This upright side of a flat-packed wardrobe carries the level panels, a 12 kg glass door and one end of the hanging rail. Heights are from the floor, depths from the finished front edge.

- It spans heights 10 to 2160; the back lies against it at depth 611. The front edge receives a 1 mm band.
- Panels centred at heights 59, 550, 1804 and 2151 need bolts (11 mm thread, 5 mm hole) at depths 69 and 549, but 37 and 581 at height 550. Their 8 mm dowels enter 11 mm at depths 101 and 517.
- Plinth dowels: height 30, depths 21 and 590.
- Fitting screws, 3.5 mm, enter 14 mm:
  - hinges: depth 37, 16 above and below 175, 795, 1415 and 2035
  - rail socket: depth 305.5, heights 1724 and 1756
  - foot: height 24, depths 36 and 58
- Back screws, 3 mm, enter the rear edge 16 mm, every 192 from 145 to 2065.
- Rail and shelves each bring about 100 N.
- 1,500 a year.

Every fitting goes into the inner face or the rear edge, so a plain rectangle of board does the job. I use 18 mm melamine-faced MDF, sawn to 2150 x 610 mm; the band brings the depth to 611. It comes finished on both faces, and a drilling jig places all the holes.

The outer face must stay whole. Bolt holes are 5 mm across and 12 deep, and dowel holes 8 across and 12 deep, each 1 mm deeper than what enters them. The fitting screws get 2.5 mm pilots 14.5 deep, which leave 3.5 mm of board behind them.

The back screws go into the middle of the rear edge, with 9 mm of board to either face. Their 2 mm pilots are 17 deep, so the thin edge is less likely to split.

CAD program (FreeCAD, mm):

```python
"""Left side."""

import FreeCAD as App
import Part
from FreeCAD import Vector

HEIGHT = 2160
DEPTH = 640
BOARD = 18
EDGING_T = 1
BACK_T, DOOR_T, DOOR_AIR = 4, 23, 2
FLOOR_GAP, PLINTH_H, SETBACK = 10, 40, 12
SIDE_D = DEPTH - DOOR_T - DOOR_AIR - BACK_T
SIDE_H, BASE_Z = HEIGHT - FLOOR_GAP, FLOOR_GAP + PLINTH_H
BOTTOM_Z, COVER_Z, SHELF_Z, TOP_Z = BASE_Z + BOARD / 2, 550, 1804, HEIGHT - BOARD / 2
DECK_Z = (BOTTOM_Z, COVER_Z, SHELF_Z, TOP_Z)
PLINTH_Y = (SETBACK + BOARD / 2, SIDE_D - SETBACK - BOARD / 2)
PLINTH_Z = FLOOR_GAP + PLINTH_H / 2
PITCH, FIRST_ROW = 32, 37
CAM_Y = (FIRST_ROW + PITCH, FIRST_ROW + 16 * PITCH)
COVER_CAM_Y = (CAM_Y[0] - PITCH, CAM_Y[1] + PITCH)  # the panel at height 550 is bolted nearer its front and rear edges, where its fastenings can be reached from below
DOWEL_Y = (CAM_Y[0] + PITCH, CAM_Y[1] - PITCH)
DOWEL_D = 8
DOWEL_IN = 11
DOWEL_ROOM = 1
BOLT_IN = 11
BOLT_PILOT = (5, BOLT_IN + 1)
DOWEL_FACE = (DOWEL_D, DOWEL_IN + DOWEL_ROOM)
SCREW_PILOT = (2.5, 14.5)
BACK_SCREW_Z = range(145, HEIGHT, 6 * PITCH)
BACK_PILOT = (2, 17)
SIDE_BOLTS = [(y, z) for z in DECK_Z for y in (COVER_CAM_Y if z == COVER_Z else CAM_Y)]
SIDE_DOWELS = [(y, z) for y in DOWEL_Y for z in DECK_Z] + [(y, PLINTH_Z) for y in PLINTH_Y]
FRONT_FOOT_Y = 47
FOOT_SCREWS = ((-11, 14), (11, 14))
RAIL_Y = SIDE_D / 2
RAIL_Z = 1724
DOOR_Z = (HEIGHT + BASE_Z) / 2
HINGE_PITCH = 620
HINGE_Z = [HINGE_PITCH * (n - 1.5) for n in range(4)]
BOTH = (-1, 1)


def face_holes(points, diameter, depth):
    return [Part.makeCylinder(diameter / 2, depth, Vector(0, y, z), Vector(-1, 0, 0)) for y, z in points]


def back_holes(heights, diameter, depth):
    return [Part.makeCylinder(diameter / 2, depth, Vector(-BOARD / 2, SIDE_D, z), Vector(0, -1, 0)) for z in heights]


holes = (
    face_holes(SIDE_BOLTS, *BOLT_PILOT)
    + face_holes(SIDE_DOWELS, *DOWEL_FACE)
    + face_holes([(FIRST_ROW, DOOR_Z + z + s * PITCH / 2) for z in HINGE_Z for s in BOTH], *SCREW_PILOT)
    + face_holes([(RAIL_Y, RAIL_Z + z) for z in (0, PITCH)], *SCREW_PILOT)
    + face_holes([(FRONT_FOOT_Y + y, FLOOR_GAP + z) for y, z in FOOT_SCREWS], *SCREW_PILOT)
    + back_holes(BACK_SCREW_Z, *BACK_PILOT)
)

side = Part.makeBox(BOARD, SIDE_D - EDGING_T, SIDE_H, Vector(-BOARD, EDGING_T, FLOOR_GAP))
side = side.cut(holes)

result = side
Part.show(result)
```
